- Holds the contact block and the two meter guides of a plug-in meter socket off the back of a steel wall box.
- Datum: the meter's axis, and the inside face of the box's back.
- Mounting face for block and guides: flat, 28 mm in front of the back.
- Block screws, M5 from the front: 88 mm left and right, 40 mm above and below the axis.
- Guide screws, M5 from the front: 89 mm left and right, 8 mm above and below.
- The back has two locating pegs, 4 mm in diameter and 0.8 high, 111 mm left and right of the axis.
- Three 10 AWG wires must pass up behind the block.
- A fitter pushes the meter with 445 N, shared by the block's left and right feet, whose centres are 84 mm from the axis.
- The box is 302 mm wide inside and hangs outdoors; 4,000 a year.

The brief asks for a raised face with free space behind it, so I bend one strip into a hat. Its top is 112 mm high, which takes all eight screws, and the wires run through the 26 mm deep tunnel underneath.

The material is 2 mm galvanised steel, turret punched and bent on a brake. The legs stand 101 mm from the axis, only 17 mm outside the centres of the block's feet, so bending stays small: 220 N x 17 mm / 75 mm³ = 50 MPa.

The feet turn outward to 117 mm from the axis. There they lie flat on the back, open to a spot welder, and their 4.2 mm holes drop over the pegs, so no welding jig has to set the position. The sheet is too thin for a good M5 thread. The eight holes are therefore 6 mm and take weld nuts from behind.

The part in OpenSCAD (millimetres):

```openscad
// Block bridge.

$fn = 96;

BACK = 108;
T = 1.5;  // 16 gauge sheet
FLANGE = 16;
WELD_NUT_HOLE = 6;
RING_H = 8;
RIM_ROOM = 12;  // ringless: the rim of an ANSI C12.10 meter is trapped between the guides and the ring
// two pegs on the back place the bridge for welding
SOCKET_BRIDGE = [202, 112];
BRIDGE_T = 2;
PILOT_X = 111;
BLOCK_SCREWS = [176, 80];
GUIDE_SCREWS = [178, 16];
GUIDE_H = 73;
SOCKET_Y = T - RING_H + RIM_ROOM + GUIDE_H;
PEG_D = 4;
eps = 0.01;

function corners(size) =
    [for (i = [-1, 1], j = [-1, 1]) [i * size[0] / 2, j * size[1] / 2]];

function both_sides(points) = concat(
    [for (i = [len(points) - 1 : -1 : 0]) [-points[i][0], points[i][1]]],
    points
);

// Round the outer corners of a profile to one radius, the inner ones to another.
module rounded(outer, inner) {
    offset(r = -inner) offset(delta = inner)
        offset(r = outer) offset(delta = -outer)
            children();
}

// Sheet bent along a centre line in XZ, centred on y.
// The line runs towards +x, with both ends at the same, lowest height.
module strip(points, width, t, r) {
    first = points[0];
    last = points[len(points) - 1];
    top = max([for (p = points) p[1]]);
    margin = 10 * t;

    module below_line() {
        polygon(concat(
            [[first[0] - margin, first[1]]],
            points,
            [
                [last[0] + margin, last[1]],
                [last[0] + margin, last[1] - margin],
                [first[0] - margin, first[1] - margin]
            ]
        ));
    }

    rotate([90, 0, 0])
        linear_extrude(width, center = true)
            intersection() {
                difference() {
                    rounded(r + t, r) offset(delta = t / 2) below_line();
                    rounded(r, r + t) offset(delta = -t / 2) below_line();
                }
                translate([first[0], first[1] - t])
                    square([last[0] - first[0], top - first[1] + 2 * t]);
            }
}

module pin(places, d, low, high) {
    for (p = places)
        translate([p[0], p[1], low - eps])
            cylinder(d = d, h = high - low + 2 * eps);
}

SOCKET_HOLES = concat(corners(BLOCK_SCREWS), corners(GUIDE_SCREWS));
PILOTS = [[-PILOT_X, 0], [PILOT_X, 0]];

// A raised bridge; the underside of its top lies on z = 0.
module hat(size, face_y, holes, t) {
    half = size[0] / 2;
    foot = face_y - BACK + T + 1.5 * t;
    difference() {
        strip(both_sides([[half, t / 2], [half, foot], [half + FLANGE, foot]]), size[1], t, t);
        pin(holes, WELD_NUT_HOLE, 0, t);
    }
}

difference() {
    hat(SOCKET_BRIDGE, SOCKET_Y, SOCKET_HOLES, BRIDGE_T);
    pin(PILOTS, PEG_D + 0.2, -BACK, 0);
}
```
